One rover needs the load-bearing core of a balance bar that lies level over its body and links the two sides of the suspension. From its upright pivot, a pressed-in bearing boss of 34.04 mm, it reaches to an M6 bolt 276 mm out on each side, where a rod pushes level and square to the bar with up to 150 N, both rods the same way, with jolts of perhaps three times that. It swings ±8.2°, and a wall of the pivot's block stands 32 mm in front of the axis. Covers on both faces are held by M3 bolts in each arm: pairs 70 mm out (±11 mm from the centre line) and 140 mm out (±8 mm), and single ones at 200 and 245 mm.

Both rods push almost in the plane of the bar, so a flat plate on its wide side is the right beam, and laser cutting gives the whole outline at once. I use 6.35 mm 5052.

Bending grows toward the pivot, so each arm tapers from about 42 mm wide near the middle to 20 mm at the rod. The bar's eye is 48 mm across and leaves 7 mm each side of the boss. There 150 N x 0.276 m = 41 N m acts on about 1,570 mm³, or 26 MPa. A threefold jolt gives 79 MPa, well below the roughly 190 at which this plate yields. The eye also keeps 8 mm from the block's wall.

A laser edge isn't good enough for a press fit. The eye is cut undersize and bored to 34 mm on the mill, and the bolt holes are drilled in a jig.

The model, in build123d:

```python
"""Bar core."""

from build123d import *

ROD_X = 276
CLEAR = {3: 3.4, 4: 4.5, 5: 5.5, 6: 6.6}  # clearance holes
BAR_BOSS_D = 34
CORE_T, CORE_ROOT, CORE_TIP, CORE_EYE = 6.35, 21, 10, 24
SHELL_FROM = 27
SHELL_BOLTS = [(70, 11), (70, -11), (140, 8), (140, -8), (200, 0), (245, 0)]


def core_half(x):
    return CORE_ROOT + (CORE_TIP - CORE_ROOT) * (x - SHELL_FROM) / (ROD_X - SHELL_FROM)


with BuildPart() as core:
    with BuildSketch() as flat:
        with BuildLine():
            for s in (1, -1):
                Line((s * ROD_X, CORE_TIP), (0, core_half(0)))
                Line((s * ROD_X, -CORE_TIP), (0, -core_half(0)))
                ThreePointArc((s * ROD_X, CORE_TIP), (s * (ROD_X + CORE_TIP), 0), (s * ROD_X, -CORE_TIP))
        make_face()
        Circle(CORE_EYE)
        Circle(BAR_BOSS_D / 2, mode=Mode.SUBTRACT)
        with Locations((ROD_X, 0), (-ROD_X, 0)):
            Circle(CLEAR[6] / 2, mode=Mode.SUBTRACT)
        with Locations(*[(s * x, y) for x, y in SHELL_BOLTS for s in (1, -1)]):
            Circle(CLEAR[3] / 2, mode=Mode.SUBTRACT)
    extrude(amount=CORE_T)

result = core.part
```
